This toothed bar raises and lowers the right-hand hook of a climbing robot, 30 mm up and 14.5 mm down from its middle position. From the axis of the driving shaft, a 16-tooth pinion of module 1.125 (20 degrees, 5.6 mm wide) has its pitch line 9 mm behind; two fixed pins, 3.7 mm across their flats and 5.4 mm the other way, stand 18 mm behind, at the shaft's height and 9 mm below, and must guide and stop the bar, helped by keys of the same 3.7 mm width, a full-depth one between them and two that reach 2 mm in from the inner side, 13.5 and 22.5 mm below the shaft. The hook is pinned on by two 5.4 mm pins which in the middle position lie 20 mm behind and 23.8 mm up, and 25 mm behind and 41.1 mm up, with 6 mm of their grip left for the bar; the hook pulls upward with up to 24 N on a line 17.5 mm ahead of the shaft's axis, the pinion with 48 N if the bar jams in its guide, and 1,000 are needed a year.

One slot can guide the bar, stop it and clear the keys, so everything is built around it. It is 4.0 mm wide, 0.15 mm clear of the flats on each side, and its ends meet the pins at the two limits of travel.

When the hook is fully up, the foot rises past the lowest key. So the slot continues through the foot as a groove 2.4 mm deep on the inner side, flared by 0.8 mm at its mouth to catch the key on the way down. The outer 3.6 mm stays closed and ties the two legs together.

The pins' grip sets the thickness at 6 mm. Beside the slot stand legs of 3.5 and 5.6 mm, so 48 N gives about 0.9 MPa of plain tension. Bending counts for far more. The hook pulls 26.5 mm ahead of the pitch line, and 24 N x 26.5 mm = 636 N mm press the rear leg against the lowest key, 22.5 mm below the shaft, with about 28 N. In the middle position that is 20 mm from the lower end of the 60 mm slot. Held at both ends, the rear leg bends there with about 250 N mm. In a leg of 2.5 mm that would be 40 MPa, close to the 45 to 50 MPa at which PETG yields; at 3.5 mm it is about 20 MPa. At its lower end the foot must take up the same moment, and under the slot it is only 3.6 mm thick. If it were 2.5 mm high there, it would bear about 67 MPa, past yield; at 4 mm it bears about 26 MPa, and the foot still stays 2.5 mm above the floor when the hook is fully down.

PETG then suffices, printed solid on its outer side: the pull and the bending of the teeth then run along the layers, and the groove faces up and needs no support.

CAD program (CadQuery, mm):

```python
"""Right rack. Drawn in side view from outside, x forward and y up, with the slot on the y axis and heights from the underside of the robot's wheels.

The driving shaft's axis lies at x = 18, y = 63.2, the rack's inner side at z = -3.
"""

import cadquery as cq
from math import cos, pi, radians, sin, sqrt, tan

GRID = 9
HOLE_D = 5.7
LEAD_IN = 0.3
SHAFT_D, SHAFT_FLAT = 5.4, 3.7
PLAY = 0.2  # between faces that slide
RAIL_Z = 19
RAIL_H = 25.4
RAIL_MID = RAIL_Z + RAIL_H / 2
MODULE, PRESSURE, BACKLASH = 1.125, 20, 0.2
PINION = 16
PINION_R = MODULE * PINION / 2
SHAFT_X, SHAFT_Z, SHAFT_TURN = 11, RAIL_MID + 3.5 * GRID, 30  # the driving shaft's place on the robot, and the angle of its pinion
RACK_T = 6
RACK_X = SHAFT_X - 2 * GRID
RACK_FOOT, RACK_TEETH_TOP = 17, 97  # the foot is 4 high under the slot
SLOT_W = SHAFT_FLAT + 0.3
RACK_REAR = SLOT_W / 2 + 3.5  # from the slot's middle to the back of the rear leg, which the lowest key bends
RAISE, DRAW_IN = 30, 14.5  # the racks' travel, up and down to the ends of their slots
KEY_H = 2
KEY_FLARE = 0.8
HOOK_X, HOOK_Z, HOOK_TILT = RACK_X - 2, 87, 16
HOOK_LEG = 2 * GRID


def on_hook(along, up):
    """(x, z) of a point of the hook, given from its lowest hole."""
    tilt = radians(HOOK_TILT)
    return HOOK_X + along * cos(tilt) - up * sin(tilt), HOOK_Z + along * sin(tilt) + up * cos(tilt)


def bore(length, diameter=HOLE_D, lead_in=LEAD_IN):
    """A grid hole along z, with a lead-in at each mouth."""
    h, r = length / 2, diameter / 2
    wall = [(r + lead_in, -h), (r, lead_in - h), (r, h - lead_in), (r + lead_in, h)]
    return cq.Workplane("XZ").polyline([(0, -h), *wall, (0, h)]).close().revolve(360, (0, 0, 0), (0, 1, 0))


pitch, line, flank = pi * MODULE, SHAFT_X - PINION_R - RACK_X, tan(radians(PRESSURE))
root, tip, half = line - 1.25 * MODULE, line + MODULE, (pitch - BACKLASH) / 4
first = RACK_FOOT + 5 + (SHAFT_Z - PINION_R * radians(SHAFT_TURN - 180) + pitch / 2 - RACK_FOOT - 5) % pitch
teeth = [first + k * pitch for k in range(int((RACK_TEETH_TOP - first) / pitch) + 1)]
tooth = [(root, -half - (line - root) * flank), (tip, MODULE * flank - half), (tip, half - MODULE * flank), (root, half + (line - root) * flank)]
holes = [(x - RACK_X, z) for x, z in (on_hook(0, 0), on_hook(0, HOOK_LEG))]
seat = sqrt(SHAFT_D ** 2 - SHAFT_FLAT ** 2) / 2 - sqrt(SLOT_W ** 2 - SHAFT_FLAT ** 2) / 2  # from a pin to the centre of the slot's end, where they meet
low, high = SHAFT_Z - GRID - RAISE - seat, SHAFT_Z + DRAW_IN + seat

outline = [
    (-RACK_REAR, RACK_FOOT),
    (root, RACK_FOOT),
    *[(x, z + dz) for z in teeth for x, dz in tooth],
    (root, RACK_TEETH_TOP + 2),
    (holes[1][0] + 3, holes[1][1] + GRID / 2),
    (holes[1][0] - 5.5, holes[1][1] + GRID / 2),
    (holes[0][0] - GRID / 2, HOOK_Z),
    (-RACK_REAR, SHAFT_Z),
]
slot = (
    cq.Workplane("XY")
    .center(0, (low + high) / 2)
    .slot2D(high - low + SLOT_W, SLOT_W, 90)
    .extrude(RACK_T, both=True)
)
slot_box = cq.selectors.BoxSelector(
    (-SLOT_W / 2 - 1, low - SLOT_W / 2 - 1, -RACK_T),
    (SLOT_W / 2 + 1, high + SLOT_W / 2 + 1, RACK_T),
    boundingbox=True,
)
rack = (
    cq.Workplane("XY")
    .polyline(outline)
    .close()
    .extrude(RACK_T / 2, both=True)
    .edges("|Z")
    .edges("<Y or >Y")
    .fillet(3.5)
    .cut(slot)
    .faces("|Z")
    .edges(slot_box)
    .chamfer(0.6)
)
for x, z in holes:
    rack = rack.cut(bore(RACK_T).translate((x, z, 0)))

# way for the low keys through the foot
half_way = [(SLOT_W / 2 + KEY_FLARE, RACK_FOOT), (SLOT_W / 2, RACK_FOOT + 2 * KEY_FLARE), (SLOT_W / 2, low)]
key_way = (
    cq.Workplane("XY", origin=(0, 0, -RACK_T / 2))
    .polyline([*half_way, *[(-x, z) for x, z in reversed(half_way)]])
    .close()
    .extrude(KEY_H + 2 * PLAY)
)

result = rack.cut(key_way)
```
